We need the motor housing of a ball-screw actuator for a robot's leg, 300 a year. It carries the motor's stator and the screw's thrust bearing in line, and passes up to 3,000 N either way between the tail and the guide tube.

Distances run along the axis from the tail's joint face.
- Tail: a 48 mm spigot, 9 long, with four radial M3 threads at 4.5, 90° apart.
- Stator: 48 mm outside, from 13 to 49, with 2.2 N m peak torque. It must not creep round.
- Thrust bearing: 32 mm outside, from 53 to 73. A 14 mm sleeve turns through the opening below it.
- Guide tube: its flange face is at 74, with a 32 mm spigot 1 long that must clamp the bearing. The flange has four 3.4 mm holes on a 49 mm circle, at 45° to the tail's threads.

It works indoors, and every gram swings with the leg.

Stator and bearing must share one axis, so I turn the can from 6061 bar. The 48 mm bore takes the tail's spigot and the stator; the 32 mm seat takes the bearing.

A ledge 3 mm thick backs the bearing. It takes the actuator's 3,000 N and the clamp of the tube's four M3 screws, about 2,000 N each: 11,000 N at most. Its shear is 11,000 / (π × 32 × 3) = 36 MPa. The load's middle lies 1.5 mm from the ledge's root, so its bending is 6 × 11,000 × 1.5 / (π × 32 × 3²) = 109 MPa. 6061-T6 yields at about 275 MPa, so the ledge holds. The can ends 0.4 mm short of the tube's flange, so the tube's spigot lands on the bearing first and clamps it.

The stator is bonded, and four M3 set screws through the 4 mm wall secure it. At the tail the wall is 2 mm, countersunk for four M3 screws, which centre themselves and leave no play.

The metal round the bearing is thicker than it need be, since it must hold the tube's four M3 threads. Eight holes of 7.5 mm, 19 deep, lighten it between those threads. They leave about 2.2 mm of wall to the bearing seat and to the outside.

From 24 to its end the can is a plain 56 mm outside. A 60 mm band round it, from 39 to 49, would carry nothing and add 12 g.

CAD program (FreeCAD, mm):

```python
"""Actuator can. The tail's joint face is at z = 38, and the guide tube lies toward +z. Countersunk screws hold its tail without play, and set screws secure the bonded stator. It ends short of the tube, whose spigot so clamps the thrust bearing."""

import math
import FreeCAD as App
import Part
from FreeCAD import Vector

RIGHT, LEFT = -1, 1
SIDES = (RIGHT, LEFT)
CLEAR = 3.4  # ISO 273 clearance hole, M3
LEAD_IN = 0.4
COUNTERSINK_D = 6.72  # ISO 10642, M3

# Heights along the ram
CAN, SCREWS, NECK, SET_SCREWS = 38, 42.5, 62, 70
WALL, THRUST, TUBE, NIP = 88, 91, 112, 0.4
CAN_TOP = TUBE - NIP

# Radii
STATOR_R, NECK_R, CAN_R, THRUST_R = 24, 26, 28, 16
BOLTS = 24.5
RELIEF = (7.5, 22, 19)

TAIL_ANGLES, STATOR_ANGLES = (0, 90, 180, 270), (45, 135, 225, 315)


def polar(r, angles, z):
    return [Vector(r * math.cos(math.radians(a)), r * math.sin(math.radians(a)), z) for a in angles]


def profile(corners):
    """Half the section of a round piece, through (r, z), or (r, z, chamfer)."""
    points = []
    for before, corner, after in zip(corners[-1:] + corners, corners, corners[1:] + corners[:1]):
        here = Vector(corner[0], 0, corner[1])
        if len(corner) > 2:
            for other in (before, after):
                along = (Vector(other[0], 0, other[1]) - here).normalize()
                points.append(here + along * corner[2])
        else:
            points.append(here)
    return Part.Face(Part.makePolygon(points + points[:1]))


def drill(point, direction, d, depth, lead_in=0):
    """Tools for a hole that starts at point and goes along direction."""
    tools = [Part.makeCylinder(d / 2, depth, point, direction)]
    if lead_in:
        tools.append(Part.makeCone(d / 2 + lead_in, d / 2, lead_in, point, direction))
    return tools


def inward(point):
    return Vector(-point.x, -point.y, 0)


can = profile([(STATOR_R, CAN, LEAD_IN), (NECK_R, CAN, LEAD_IN), (NECK_R, NECK), (CAN_R, NECK, LEAD_IN),
               (CAN_R, CAN_TOP, LEAD_IN), (THRUST_R, CAN_TOP, LEAD_IN), (THRUST_R, THRUST), (13, THRUST),
               (13, WALL), (STATOR_R, WALL)]).revolve(Vector(0, 0, 0), Vector(0, 0, 1), 360)

down = Vector(0, 0, -1)
holes = []
for p in polar(BOLTS, (45, 135, 225, 315), CAN_TOP):
    holes += drill(p, down, 3, 10)
d, r, depth = RELIEF  # lightening holes under the tube's flange
for p in polar(r, [a + s * 15 for a in TAIL_ANGLES for s in SIDES], CAN_TOP):
    holes += drill(p, down, d, depth)
for p in polar(NECK_R, TAIL_ANGLES, SCREWS):
    holes += drill(p, inward(p), CLEAR, 3, (COUNTERSINK_D - CLEAR) / 2)
for p in polar(CAN_R, STATOR_ANGLES, SET_SCREWS):
    holes += drill(p, inward(p), 3, 5)

result = can.cut(holes)
Part.show(result)
```
